- Needed: 50 a year, for the click-stop of a robotic thumb.
- The spring sits in a plastic pocket 34.2 mm long and 10.4 mm wide. From the pocket's floor to the leaf that it pushes there are 3.2 mm.
- It pushes the middle of that leaf upward with 37 N at rest. When the thumb clicks over, the leaf comes down about 0.7 mm and the force may rise to about 68 N.
- It must keep its force for years while loaded, in dry rooms.
- The pocket's floor is soft plastic, so sharp ends must not dig in.
- It is laid in loose and can't be fastened.

The force has to rise by 31 N over about 0.7 mm, a rate of roughly 47 N/mm. A shallow bow of strip, 0.5 mm thick and 10 mm wide, gives about that within the pocket's length. The rate is to be confirmed on the first piece.

The bow is 33.4 mm long, with a flat 6 mm crown under the leaf and a flat 2.5 mm foot at each end that slides on the plastic.

Each leg spans 11.2 mm. At 68 N the bending stress is 34 × 11.2 / (10 × 0.5² / 6) = about 910 MPa, so it needs hard-rolled 301 stainless strip.

The legs are bent 4° further than they lie when fitted. Pressing them down by 11.2 × tan 4° = 0.78 mm gives the 37 N at rest.

Laser cutting and four bends of 2 mm inside radius need no special tool.

CAD program (build123d, mm):

```python
"""Ratchet spring. A bow of spring strip, drawn as fitted. At 47 N/mm it presses the leaf with 37 N, and with 68 N when the thumb clicks over."""

from build123d import *

LEAF_WIDTH = 10
SPRING_LENGTH, SPRING_CROWN, SPRING_FOOT, SPRING_THICK, SPRING_R = 33.4, 6, 2.5, 0.5, 2
SPRING_HEIGHT = 3.2


def spring_line():
    """The corners of the spring's middle line, from end to end."""
    low, high = SPRING_THICK / 2, SPRING_HEIGHT - SPRING_THICK / 2
    half = [(SPRING_CROWN / 2, high), (SPRING_LENGTH / 2 - SPRING_FOOT, low), (SPRING_LENGTH / 2, low)]
    return [(-x, z) for x, z in half[::-1]] + half


with BuildPart() as part:
    with BuildSketch(Plane.XZ):
        with BuildLine():
            FilletPolyline(*spring_line(), radius=SPRING_R + SPRING_THICK / 2)
        trace(line_width=SPRING_THICK)
    extrude(amount=LEAF_WIDTH / 2, both=True)

result = part.part
```
